On the plain 0.8 mm shaft of a tiny servo motor, which stands 1.5 mm out of the motor's front face, sits the first pinion of the gear train. It drives a 33-tooth nylon wheel (module 0.15, 20°, profile shift −0.35) at 3.3 : 1 on a 3.225 mm centre distance; the wheel lies between 2.1 and 2.7 mm above the motor's face, and below it the pinion passes through a 3.2 mm hole. It carries 0.77 mN·m at stall, turns at over 30,000 rpm in light grease, and must stay 0.1 mm clear of the motor's face. We need 200,000 a year.

The ratio asks for 10 teeth, shifted by +0.35 to suit the wheel. At module 0.15 their root circle is only 1.2 mm across, so a bore for the shaft would leave about 0.23 mm of wall under the teeth, too little for a press fit.

I therefore put the bore in a collar 2.4 mm across and 1.7 mm high, below the wheel, and let the teeth stand on solid stock above the shaft's end. The collar ends 0.3 mm under the wheel.

The bore is 0.04 mm smaller than the shaft and 1.4 mm deep, with a 0.3 mm lead-in. If creep leaves only 10 MPa of grip, friction of 0.2 on the remaining 1.1 mm still holds about 2 mN·m, against 0.77.

Acetal moulds cleanly at this size and runs well against nylon. The gate sits at the free end, away from the teeth's flanks.

The model, in OpenSCAD:

```openscad
// Motor pinion. Pressed onto the motor's shaft down to the end of its bore, which lies wholly in the collar; the teeth stand on solid stock.
// z = 0 is the collar's underside, 0.1 mm above the motor's front face; the free end points to +z.

$fn = 96;
eps = 0.01;

PINION_PRESS = 0.04;
END_PLAY = 0.1;
LEAD_IN = 0.3;
GEAR_MODULE = 0.15;
PRESSURE_ANGLE = 20;
PINION_TEETH = 10;
PINION_SHIFT = 0.35;
BACKLASH = 0.025;
ROOT_CLEARANCE = 0.04;
ROOT_ROUND = 0.4;  // in modules
MOTOR_SHAFT_D = 0.8;
MOTOR_SHAFT_L = 1.5;
MOTOR_PINION_L = 2.8;
PINION_COLLAR_D = 2.4;
PINION_COLLAR_H = 1.7;
ARC_STEPS = 12;

bore_r = (MOTOR_SHAFT_D - PINION_PRESS) / 2;
bore_depth = MOTOR_SHAFT_L - END_PLAY;

function polar(radius, angle) = radius * [cos(angle), sin(angle)];

function degrees(angle) = angle * 180 / PI;

// Points of the arc from a through b to c, without c itself.
function arc(a, b, c) =
    let (
        u = b - a,
        v = c - a,
        centre = a + [v.y * (u * u) - u.y * (v * v), u.x * (v * v) - v.x * (u * u)] / (2 * cross(u, v)),
        sweep = 2 * atan2(cross(u, c - b), u * (c - b)),
        start = a - centre
    )
    [for (i = [0 : ARC_STEPS - 1])
        let (t = sweep * i / ARC_STEPS)
        centre + [start.x * cos(t) - start.y * sin(t), start.x * sin(t) + start.y * cos(t)]];

// The outline of a spur gear with rounded roots; a tooth points in the direction of turn.
module involute(gear_module, pressure, teeth, shift, turn = 0) {
    pitch_r = gear_module * teeth / 2;
    base_r = pitch_r * cos(pressure);
    root_r = pitch_r + gear_module * (shift - 1) - ROOT_CLEARANCE;
    tip_r = pitch_r + gear_module * (shift + 1);
    foot_r = max(base_r, root_r + gear_module * ROOT_ROUND);
    mid_r = (foot_r + tip_r) / 2;

    function roll(angle) = degrees(tan(angle)) - angle;
    half_at_base = (90 + degrees(2 * shift * tan(pressure) - BACKLASH / 2 / gear_module)) / teeth + roll(pressure);
    function half(r) = half_at_base - roll(acos(base_r / r));

    foot = half(foot_r);
    mid = half(mid_r);
    tip = half(tip_r);
    step = 360 / teeth;

    polygon([
        for (k = [0 : teeth - 1])
            let (middle = turn + k * step)
            each concat(
                arc(polar(foot_r, middle - foot), polar(mid_r, middle - mid), polar(tip_r, middle - tip)),
                arc(polar(tip_r, middle - tip), polar(tip_r, middle), polar(tip_r, middle + tip)),
                arc(polar(tip_r, middle + tip), polar(mid_r, middle + mid), polar(foot_r, middle + foot)),
                arc(polar(foot_r, middle + foot), polar(root_r, middle + step / 2), polar(foot_r, middle + step - foot))
            )
    ]);
}

// A tooth points along +x.
module pinion_outline() {
    involute(GEAR_MODULE, PRESSURE_ANGLE, PINION_TEETH, PINION_SHIFT);
}

// Blind bore with a 45 degree lead-in at the collar's underside.
module bore() {
    rotate_extrude()
        polygon([
            [0, -eps],
            [bore_r + LEAD_IN + eps, -eps],
            [bore_r, LEAD_IN],
            [bore_r, bore_depth],
            [0, bore_depth]
        ]);
}

difference() {
    union() {
        linear_extrude(height = MOTOR_PINION_L)
            pinion_outline();
        cylinder(d = PINION_COLLAR_D, h = PINION_COLLAR_H);
    }
    bore();
}
```
